This is the upper half of an adjustable shin in a powered leg brace. It joins the knee's crank to a sliding rod that leads to the ankle. Heights are below the knee's axis, sideways distances from the rod's axis.

- Crank: a flat face 12 mm outward, 26 mm wide, ending at 110 mm. M6 screws come through it at 68 and 102 mm, 6 mm dowels at 79 and 91 mm.
- Rod: 17.94 mm across. Its top moves from 113 to 213 mm. An outward groove, 4.1 mm wide and 2 mm deep, stops a 4 mm dog standing at 240 mm.
- The therapist locks any length with one hand tool.
- The knee's housing sweeps a 55 mm radius; at the shortest setting the ankle begins at 285 mm.
- A 3.3 mm cable is held outside, near 190 mm.
- Bending: 170 N m fore and aft.
- One design for both legs, 200 a year, as light as possible.

The piece is a lap joint at the top and a clamp at the bottom, with a long bore between, so I mill it from one block of 7075. It is 26 mm wide, like the crank, and starts 58 mm below the knee, clear of the housing.

The 18 mm bore runs from the lower end at 284 mm up to 112 mm, so the rod can slide right in at the shortest setting and still has 71 mm of hold at the longest. The walls are 3 mm at the sides and 4 mm front and back, where the bending is. That section has about 2,150 mm³, so 170 N m gives 80 MPa.

Metal is added only where a screw needs it. Outward bosses give the key screw 8 mm of thread and the cable clip a blind M3 hole. At the lower end an ear with a 1.5 mm saw slit closes on the rod under one M5 screw. The slit is drawn for an 80 mm saw centred 45 mm outward and 276 mm down. A 63 mm saw would cut as deep with its centre only 9 mm outside the ear, but its 16 mm bore alone takes 8 mm of that, so the arbor's collars would hit the ear. The larger saw leaves the collars 18 mm, of which its 22 mm bore takes 11 mm, and its cut stays 4 mm short of the key screw's thread. The key, clip and ear all face outward, so turning the piece half round suits it to the other leg.

The part in CadQuery (millimetres):

```python
"""Shank sleeve."""

import math
import cadquery as cq

NX = (-1, 0, 0)
PY = (0, 1, 0)
NY = (0, -1, 0)
PZ = (0, 0, 1)
PITCH = {3: 0.5, 4: 0.7, 5: 0.8, 6: 1, 8: 1.25}
CLEARANCE = {3: 3.4, 4: 4.5, 5: 5.5, 6: 6.6, 8: 9}
CAP_HEAD = {3: 5.5, 4: 7, 5: 8.5, 6: 10, 8: 13}  # ISO 4762
DRILL_POINT = 0.3  # height of a 118 degree point, in diameters
LEAD_IN = 0.4
DOWEL_PLAY = 0.03
SAW_D, SLIT = 80, 1.5  # slitting saw of the clamp
CRANK_T = 18
STOP_PIN_D = 6
JOG = 21  # the shank runs this far inside the knee
LAP_SCREWS = (-68, -102)
LAP_DOWELS = (-79, -91)
SHANK_W, SHANK_END, SHANK_FLOOR, SHANK_ROUND, SHANK_BOSS = 26, -284, -112, 4, 17
SHANK_CLIP_Z = -190
CLIP_PAD = [(x, SHANK_CLIP_Z + up, 4.5) for x, up in ((12, 12), (SHANK_BOSS, 7), (SHANK_BOSS, -7), (12, -12))]  # the clip's screw ends blind in it
SHANK_SLEEVE = [(12, -58, 4.5), *CLIP_PAD, (12, -216, 20), (SHANK_BOSS, -232, 20), (SHANK_BOSS, -257, 4.5), (27, -262, 5), (27, SHANK_END, 5), (-12, SHANK_END, 4.5), (-12, -90, 40), (1, -58, 4.5)]
SHANK_CLAMP, SHANK_SAW, SHANK_KEY_Z = (18, -272), (45, -276), -240  # the saw's centre leaves its arbor's collars 18 mm beside the ear
ROD_D = 18


def bore(at, way, profile):
    """A hole's cutter from its mouth along a way. The profile is of (radius, depth) points."""
    return (
        cq.Workplane("XZ")
        .polyline([(0, -0.05), (profile[0][0], -0.05), *profile])
        .close()
        .revolve(360, (0, 0, 0), (0, 1, 0))
        .val()
        .moved(cq.Plane(origin=at, normal=way).location)
    )


def drilled(drill, depth):
    """The end of a blind hole, with the drill's point."""
    return [(drill / 2, depth), (0, depth + DRILL_POINT * drill)]


def tapped(at, way, size, depth, blind=True):
    r = size / 2
    end = [(0, depth)]
    if blind:
        drill = size - PITCH[size]
        end = [(drill / 2, depth), *drilled(drill, depth + 3 * PITCH[size])]
    return bore(at, way, [(r, 0), (r, depth), *end])


def reamed(at, way, size, depth):
    r = size / 2
    drill = math.ceil(10 * size - 2) / 10  # the stock drill that leaves the reamer 0.2 at most
    return bore(at, way, [(r + LEAD_IN, 0), (r, LEAD_IN), (r, depth), (drill / 2, depth), *drilled(drill, depth + 0.8)])


def recessed(at, way, size, depth, head):
    r, mouth = CLEARANCE[size] / 2, (CAP_HEAD[size] + 0.1 * size) / 2
    return bore(at, way, [(mouth, 0), (mouth, head), (r, head), (r, depth), (0, depth)])


def make_shank_sleeve():
    """+x is outward. Its head laps the knee crank."""
    w, lap = SHANK_W / 2, JOG - CRANK_T / 2
    sleeve = cq.Workplane("XZ").polyline([(x, z) for x, z, _ in SHANK_SLEEVE]).close().extrude(w, both=True)
    for x, z, radius in SHANK_SLEEVE:
        sleeve = sleeve.edges(cq.selectors.NearestToPointSelector((x, 0, z))).fillet(radius)
    sleeve = sleeve.faces("|Y").edges().fillet(SHANK_ROUND)

    holes = [tapped((lap, 0, LAP_SCREWS[0]), NX, 6, 18, False), tapped((lap, 0, LAP_SCREWS[1]), NX, 6, 16)]
    holes += [reamed((lap, 0, z), NX, STOP_PIN_D + DOWEL_PLAY, 9) for z in LAP_DOWELS]
    holes += [
        recessed((SHANK_CLAMP[0], w, SHANK_CLAMP[1]), NY, 5, w, head=5),
        tapped((SHANK_CLAMP[0], -w, SHANK_CLAMP[1]), PY, 5, w, False),
        tapped((SHANK_BOSS, 0, SHANK_KEY_Z), NX, 6, 9, False),
        tapped((SHANK_BOSS, 0, SHANK_CLIP_Z), NX, 3, 4.8),
        reamed((0, 0, SHANK_END), PZ, ROD_D, SHANK_FLOOR - SHANK_END),
    ]
    for hole in holes:
        sleeve = sleeve.cut(cq.Workplane(obj=hole))

    slit = cq.Workplane("XZ", origin=(SHANK_SAW[0], 0, SHANK_SAW[1])).circle(SAW_D / 2).extrude(SLIT / 2, both=True)
    return sleeve.cut(slit)


result = make_shank_sleeve()
```
